We need the plain upright for a floor-standing gantry, 36 a year. It stands centred on a foot plate whose top is 25 mm above the slab, and carries a cap plate whose underside is at 2,985 mm. The runway beam's screws are driven up through that cap from below. Their heads are 16 mm across and sit 50 mm to each side and 115 mm fore and aft of the column's axis, and a key must reach them. At worst the column carries 10 kN downwards. When a bridge runs into its end dampers, 3.5 kN pushes sideways at the top. The hall is dry, and vehicles pass close by.

The sideways push decides the section, as 10 kN of weight is little for any tube of this height. I take square tube in S235, 180 mm across with a 5 mm wall. With its rounded corners, its section modulus is about 193,000 mm³, so the push gives 3,500 × 2,960 / 193,000 = 54 MPa at the foot. The weight adds 10,000 / 3,440 = 3 MPa. A square tube is equally stiff both ways, and its flat sides weld easily to plates.

The tube doesn't withstand a vehicle. EN 1991-1-7 reckons a forklift's hit as five times its laden weight, 0.75 m above the floor: about 200 kN for one of 4 t. A truck's corner begins to cave in a flat side at about 4π × 235 × 5² / 4 = 18,000 N, a tenth of that, and a crushed column can bring the gantry down. Before the gantry is put to use, steel bollards 1 m high, rated for the heaviest vehicle, must stand between the column and the traffic. They are anchored to the slab on their own, farther from the column than they bend when hit. As they are no part of the column, I ask them of the designer who lays out the gantry's site, and the tube stays as it is.

The tube's face lies 90 mm from the axis and the nearest screw head begins at 107 mm, which leaves 17 mm for a key. The length is 2,985 − 25 = 2,960 mm. Two square saw cuts make the whole piece. It has no holes, and is painted after welding.

The part in FreeCAD (millimetres):

```python
"""Column."""

import FreeCAD as App
import Part
from FreeCAD import Vector

COLUMN, COLUMN_WALL = 180, 5
FOOT_T = 25
CAP_T = 15
RUNWAY_Z = 3000


def block(x, y, z, r):
    """A block between those limits, with its upright edges rounded."""
    box = Part.makeBox(x[1] - x[0], y[1] - y[0], z[1] - z[0], Vector(x[0], y[0], z[0]))
    upright = [e for e in box.Edges if e.BoundBox.ZLength > 1]
    return box.makeFillet(r, upright)


def both(half):
    return -half, half


def box_section(w, h, wall, r, z):
    outer = block(both(w / 2), both(h / 2), z, r)
    inner = block(both(w / 2 - wall), both(h / 2 - wall), z, r - wall)
    return outer.cut(inner)


result = box_section(COLUMN, COLUMN, COLUMN_WALL, 10, (FOOT_T, RUNWAY_Z - CAP_T))
Part.show(result)
```
